One shaft closes and opens all three poles of a circuit breaker together. Positions are along the shaft from its middle, left positive.
- Cranks are welded on: 5 wide at -70, -37, 0, 37 and 70, and 3 wide at 13.8. Their bores can be matched to the shaft.
- Supports: at ±30 and ±86.5, in plain half bearings with caps or plates opposite.
- End walls: ±99.
- Load: at the peak of a short circuit each pole link pushes with 5.8 kN on the cranks at -70, 0 and 70, at a lever of 5.9 mm. The drive acts on the middle crank.
- Motion: 60° in 30 ms, 12,500 cycles, greased.
- A 3 mm pin must stand across the shaft at -10.5 to work an interlock.
- 4,000 a year.

I size the shaft at an outer pole. Its 5.8 kN acts at 70, between supports at 30 and 86.5, so the outer support takes 5.8 x 40 / 56.5 = 4.1 kN. At the crank the bending moment is 4.1 kN x 16.5 mm = 68 N m.

A 14 mm bar then sees 250 MPa. The pole's torque of 34 N m adds 64 MPa in shear, which makes about 275 MPa together, below the 355 MPa of S355. A 12 mm bar would reach 400 MPa in bending alone.

S355 also welds without preheating at this size, and that settles it against a harder steel. Bright bar runs in the plain bearings as drawn, so the lathe only faces it and chamfers the ends by 0.8.

The length is 197.2, which leaves 0.4 mm to each end wall. One 3 mm hole is drilled right through at -10.5 for the interlock's pin. Zinc plating follows after welding.

The part in CadQuery (millimetres):

```python
"""Pole shaft, along z from its middle. z points to the right, so the interlock's hole at -10.5 lies at z = 10.5."""

import cadquery as cq

shaft_d = 14
shaft_half = 98.6
lifter_d = 3
lifter_y = -10.5
edge = 0.8

shaft = (
    cq.Workplane("XY")
    .cylinder(2 * shaft_half, shaft_d / 2)
    .edges("%CIRCLE")
    .chamfer(edge)
)

lifter_hole = (
    cq.Workplane("YZ")
    .center(0, -lifter_y)
    .circle(lifter_d / 2)
    .extrude(shaft_d, both=True)
)

result = shaft.cut(lifter_hole)
```
